Wanted: a folding blade for the clockwise rotors of a farm drone, two to a rotor, with its tip 508 mm from the shaft. It turns on a 14.8 mm steel sleeve 40 mm from the shaft, with 12 mm of height between its washers, and must swing 114° each way past 8 mm spacers that stand at (±10, ±10) mm from the shaft. Hover takes 59 N of lift a blade at 2,200 rpm, gusts 108 N, and top speed is 3,200 rpm. Blades meet branches, so at 16,000 a year they must be cheap to replace.

Cheap replacement at this volume means a moulding, and PA6-GF30 has the strength. The root fills the 12 mm height, is 38 mm wide and has a 15 mm eye. At an estimated 4.5 kN of pull, the eye bears 4,500 / (15 × 12) = 25 MPa.

A solid root would sink and cool slowly, so pockets from below leave 4.4 mm walls, which thin to 2 mm at the root's outer point. Crossed 3 mm ribs keep the neck stiff in torsion. The root runs out in a point on the aerofoil, to avoid a sudden step in stiffness.

From 130 mm off the shaft to the tip, the chord goes from 87 to 36 mm and the pitch from 18 to 5.8 degrees, which keeps the advance near 325 mm a turn over the outer half. The blade rises 2 degrees outward, so that its pull offsets part of the bending from lift. The trailing edge is 1 mm thick, so that it fills. Flutter, which I expect from about 3,550 rpm, needs a spin test.

CAD program (CadQuery, mm):

```python
"""Blade CW."""

import math
import cadquery as cq

PIVOT_R = 40
CLAMP_GAP = 15
WASHER_T = 1
WAVE_ROOM = 1
ROOT_T, ROOT_W, ROOT_L, ROOT_POINT, ROOT_EYE, ROOT_WALL, CONING = CLAMP_GAP - 2 * WASHER_T - WAVE_ROOM, 38, 30, 60, 15, 4.4, 2
BLADE = [(58, 15, -15, 0, 5.6), (73, 17, -19, 4, 5.8), (95, 23, -37, 13, 6.4), (130, 29, -54, 18, 6.7), (180, 31, -52, 15.5, 6.7), (260, 30, -43, 11.5, 6.4),
         (350, 27, -33, 8.5, 5.4), (440, 23, -24, 6.7, 3.7), (508, 19, -17, 5.8, 2.2)]  # radius, leading edge, trailing edge, pitch angle, thickness


def root_plan(point):
    """The rounded outline of the root, with its point at x = point."""
    r = ROOT_W / 2
    wire = cq.Wire.makePolygon([cq.Vector(x, y, 0) for x, y in ((-r, -r), (ROOT_L, -r), (point, 0), (ROOT_L, r), (-r, r))], close=True)
    for x, radius in ((-r, r - 3), (ROOT_L, 8), (point, 5)):
        wire = wire.fillet2D(radius, [v for v in wire.Vertices() if abs(v.X - x) < 1e-6])
    return cq.Workplane("XY").add(wire).toPending()


def blade_stations(step=15):
    """Evenly spaced stations on a fair curve through the table, so that the loft doesn't bulge."""
    rates = [[(v - u) / (b[0] - a[0]) for u, v in zip(a, b)] for a, b in zip(BLADE, BLADE[1:])]
    slopes = [rates[0], *([2 * p * q / (p + q) if p * q > 0 else 0 for p, q in zip(a, b)] for a, b in zip(rates, rates[1:])), rates[-1]]
    for r in range(BLADE[0][0], BLADE[-1][0] + 1, step):
        k = max(i for i, row in enumerate(BLADE[:-1]) if row[0] <= r)
        h = BLADE[k + 1][0] - BLADE[k][0]
        t = (r - BLADE[k][0]) / h
        yield [a + (b - a) * t * t * (3 - 2 * t) + h * t * (1 - t) * (p * (1 - t) - q * t) for a, b, p, q in zip(BLADE[k], BLADE[k + 1], slopes[k], slopes[k + 1])]


def chord_point(row, y):
    """A point of a blade station's chord line, from the pivot."""
    return cq.Vector(row[0] - PIVOT_R, y, y * math.tan(math.radians(row[3])) + (row[0] - BLADE[0][0]) * math.tan(math.radians(CONING)))


def aerofoil(row):
    """A cambered four-digit section with a trailing edge 1 mm thick."""
    _, lead, trail, angle, thick = row
    camber, points = 0.03 * (lead - trail) * min(angle / 6, 1), []
    for k in range(-8, 9):
        u = 1 - math.cos(k * math.pi / 16)
        half = 4.7 * thick * (0.2969 * u**0.5 - 0.126 * u - 0.3516 * u**2 + 0.2843 * u**3 - 0.1036 * u**4) + 0.5 * u
        points.append(chord_point(row, lead + (trail - lead) * u) + cq.Vector(0, 0, 4 * camber * u * (1 - u) + math.copysign(half, k)))
    return cq.Wire.assembleEdges([cq.Edge.makeSpline(points, parameters=list(range(17))), cq.Edge.makeLine(points[-1], points[0])])


def make_pockets():
    """In the underside; crossed ribs keep the neck stiff in torsion."""
    eye, draft = ROOT_EYE / 2 + ROOT_WALL, 0.6
    floor, depth = -ROOT_T / 2, ROOT_T - ROOT_WALL
    spread = depth * math.tan(math.radians(draft))
    pockets = root_plan(ROOT_POINT + 3).offset2D(-ROOT_WALL).extrude(depth, taper=draft).translate((0, 0, floor))
    boss = cq.Workplane(obj=cq.Solid.makeCone(eye, eye + spread, depth, cq.Vector(0, 0, floor)))
    pockets = pockets.cut(boss.rotate((0, 0, 0), (0, 0, 1), 30))
    rib = cq.Workplane("XY", origin=(0, 0, floor + depth)).rect(60 + 2 * spread, 3 + 2 * spread).extrude(-depth, taper=draft)
    for x, angle in ((0, 30), (0, -30), (ROOT_L - 4, 45), (ROOT_L - 4, -45)):
        pockets = pockets.cut(rib.rotate((0, 0, 0), (0, 0, 1), angle).translate((x, 0, 0)))
    return pockets.solids().filter(lambda pocket: pocket.faces("<Z").Area() > 8)


def make_blade_ccw():
    """Its deep root runs out in a point on the aerofoil. Blades are paired by moment, and each rotor is balanced."""
    half = root_plan(ROOT_POINT).extrude(ROOT_T / 2, taper=1)
    blade = half.union(half.mirror("XY"))
    blade = blade.union(cq.Workplane(obj=cq.Solid.makeLoft([aerofoil(row) for row in blade_stations()])))
    blade = blade.cut(cq.Workplane("XY").circle(ROOT_EYE / 2).extrude(ROOT_T, both=True))
    for pocket in make_pockets().vals():
        blade = blade.cut(cq.Workplane(obj=pocket))
    return blade


result = make_blade_ccw().mirror("XZ")
```
